The rear end of a servo motor holds a glass-disc encoder, which needs a lid against hose water, dust and parcel knocks. Distances run rearward from the seam with the housing.

- Housing: spigot 52.96 mm, 4 long, with an O-ring 53.4 mm across.
- Four M2.5 threads in the housing, 6.4 deep, at (16, -26) from the axis and every quarter turn.
- Contents: a 49 mm board, with a connector reaching 16.9 mm from the seam.
- Encoder lead: leaves one flat side 11.5 mm from the seam through a rubber collar of 7 mm. Its outlet has two M2.5 screws, 21 apart, entering 3.5 mm.
- M5 heads (8.5 mm) and a key pass outside, on a 70 mm circle at 45°.
- Outside limit 61 mm square; no screw head may stand out behind.
- To be removed for repairs.
- Quantity: 20,000 a year.

A closed cup with thick lobes for screws is a natural die casting. I use A380, and machine only the seam face, the seat and the cable outlet's holes.

The cup is 19.5 mm high overall with a 2 mm floor, which leaves 0.6 mm behind the connector. The seat is bored to 53 mm, 4.4 mm deep, and opens in a 20 degree cone wider than the O-ring.

One end of each flat has a recess 5 mm high, so the screw heads stay inside the outline. From there a 20 mm screw crosses 14.5 mm of cover and enters the housing by 5.5 mm. The screw holes are cast, tapering from 3.8 to about 3 mm, so they need no drilling. The other lobes are cored to keep the metal even.

The corner hollows continue for the key. The rear edge is rounded 1.2 mm.

The model, in CadQuery:

```python
"""Encoder cover, standing on its floor: z = 0 is its rear face, and the seam with the housing lies at z = 19.5."""

from math import cos, radians, sin, tan
import cadquery as cq

SQUARE, FLAT, EDGE_R, HOLLOW_R = 60, 38.5, 2.5, 5
COVER_L = 19.5
DRAFT = 0.7  # of the castings' sides
CORE_DRAFT = 2
STOCK = 0.5
BORE = 53
SPIGOT_ID = 49
SPIGOT_L = 4
SEAL_LEAD_L = 1
SEAL_LEAD_ANGLE = 20
SEAT_L = SPIGOT_L + 0.4
TIE_R = 29.8
TIE_ANGLE = 60
LOBE_CORE = 4
COVER_SCREW = (16, -26)
RECESS_R = 3.6
RECESS_H = 5
COVER_EDGE_R = 1.2
COVER_FLOOR = 2
CAST_EDGE_R = 0.8
Z_SIGNAL = 8
SIGNAL_PITCH = 21
SIGNAL_WALL = 6.5
SIGNAL_HOLE = 7
THREADS = {2: (0.4, 1.6, 2.4), 2.5: (0.45, 2.05, 2.9), 3: (0.5, 2.5, 3.4)}
SIGNAL_THREAD = (2.5, 4.2, 5)


def polar(r, angle):
    return r * cos(radians(angle)), r * sin(radians(angle))


def lean(height, angle):
    return height * tan(radians(angle))


def quarters(x, y):
    return [(x, y), (-y, x), (-x, -y), (y, -x)]


SIGNAL_PLACE = cq.Plane(
    origin=(0, SQUARE / 2 - lean(COVER_L + STOCK - Z_SIGNAL, DRAFT), Z_SIGNAL),
    xDir=(1, 0, 0),
    normal=(0, cos(radians(DRAFT)), -sin(radians(DRAFT))),
)  # square on the cover's drafted side
TIE_HOLES = quarters(*polar(TIE_R, TIE_ANGLE))
COVER_HOLES = quarters(*COVER_SCREW)


def turned(*points):
    """A solid revolved about Z, through points (r, z)."""
    return cq.Workplane("XZ").polyline(points).close().revolve(360, (0, 0), (0, 1))


def drafted(outline, z, height):
    """An outline drawn down from z, drawing in with the castings' draft."""
    foot = outline(lean(height, DRAFT)).moved(cq.Location((0, 0, -height)))
    return cq.Workplane("XY", origin=(0, 0, z)).placeSketch(outline(0), foot).loft()


def cores(places, d, z, depth, taper):
    """Round cores down from z, d wide at the top."""
    core = cq.Solid.makeCone(d / 2, d / 2 - lean(depth, taper), depth, cq.Vector(0, 0, 0), cq.Vector(0, 0, -1))
    return (
        cq.Workplane("XY", origin=(0, 0, z))
        .pushPoints(places)
        .eachpoint(lambda loc: core.moved(loc), True)
        .combine()
    )


def body_outline(inset):
    """Four flats, with the corners hollowed for the key of the flange screws."""
    a, b = SQUARE / 2 - inset, FLAT / 2 - inset
    points = [p for side in zip(quarters(a, -b), quarters(a, b), quarters(b, b)) for p in side]
    inner = cq.selectors.BoxSelector((-b - 1, -b - 1, -1), (b + 1, b + 1, 1))
    return (
        cq.Sketch()
        .polygon(points + points[:1])
        .vertices(inner)
        .fillet(HOLLOW_R + inset)
        .reset()
        .vertices(">X or <X or >Y or <Y")
        .fillet(EDGE_R - inset)
        .reset()
    )


def tapped_hole(size, tapped, drilled, point=140):
    """A blind thread down from z = 0."""
    core = THREADS[size][1] / 2
    tip = drilled + core / tan(radians(point / 2))
    return turned((0, 0), (size / 2, 0), (size / 2, -tapped), (core, -tapped), (core, -drilled), (0, -tip))


def seat_cut(face, way):
    """What the lathe takes off a face and its seat for a spigot and its O-ring; way is 1 if it opens upward."""
    r = BORE / 2
    return turned(
        (SQUARE, face + way),
        (SQUARE, face),
        (r + lean(SEAL_LEAD_L, SEAL_LEAD_ANGLE), face),
        (r, face - way * SEAL_LEAD_L),
        (r, face - way * SEAT_L),
        (SPIGOT_ID / 2, face - way * SEAT_L),
        (SPIGOT_ID / 2, face + way),
    )


def cover_back(inset):
    """The body's outline, less a screw recess at one end of each flat."""
    x, y = COVER_SCREW[0] - RECESS_R - inset, COVER_SCREW[1] + RECESS_R + inset
    recess = cq.Sketch().rect(20, 20).vertices().fillet(RECESS_R + inset).reset()
    return (
        body_outline(inset)
        .push(quarters(x + 10, y - 10))
        .face(recess, mode="s")
        .reset()
        .vertices()
        .filter(lambda v: max(abs(v.X), abs(v.Y)) > SQUARE / 2 - inset - 0.01 and min(abs(v.X), abs(v.Y)) < x + 0.01)
        .fillet(COVER_EDGE_R + 0.6 - inset)
        .reset()
    )


def encoder_cover_casting():
    parting, wall = COVER_L + STOCK, BORE / 2 - STOCK

    body = drafted(body_outline, parting, parting - RECESS_H).faces("<Z").edges().fillet(CAST_EDGE_R)
    body = body.union(drafted(cover_back, parting, parting)).faces("<Z").edges().fillet(COVER_EDGE_R)

    hollow = turned((0, parting), (wall, parting), (wall - 0.65, COVER_FLOOR), (0, COVER_FLOOR))
    hollow = hollow.faces("<Z").edges("%CIRCLE").fillet(1.5)
    return (
        body.cut(hollow)
        .cut(cores(COVER_HOLES, LOBE_CORE - 0.2, parting, parting - RECESS_H, 1.6))
        .cut(cores(TIE_HOLES, LOBE_CORE, parting, 3 * LOBE_CORE, CORE_DRAFT))
    )


signal_hole = cq.Workplane(SIGNAL_PLACE).circle(SIGNAL_HOLE / 2).extrude(-SIGNAL_WALL)
thread = tapped_hole(*SIGNAL_THREAD, point=118).val()
signal_threads = (
    cq.Workplane(SIGNAL_PLACE)
    .rarray(SIGNAL_PITCH, 1, 2, 1)
    .eachpoint(lambda loc: thread.moved(loc), True)
    .combine()
)

cover = encoder_cover_casting().cut(seat_cut(COVER_L, 1)).cut(signal_hole).cut(signal_threads)

result = cover
```
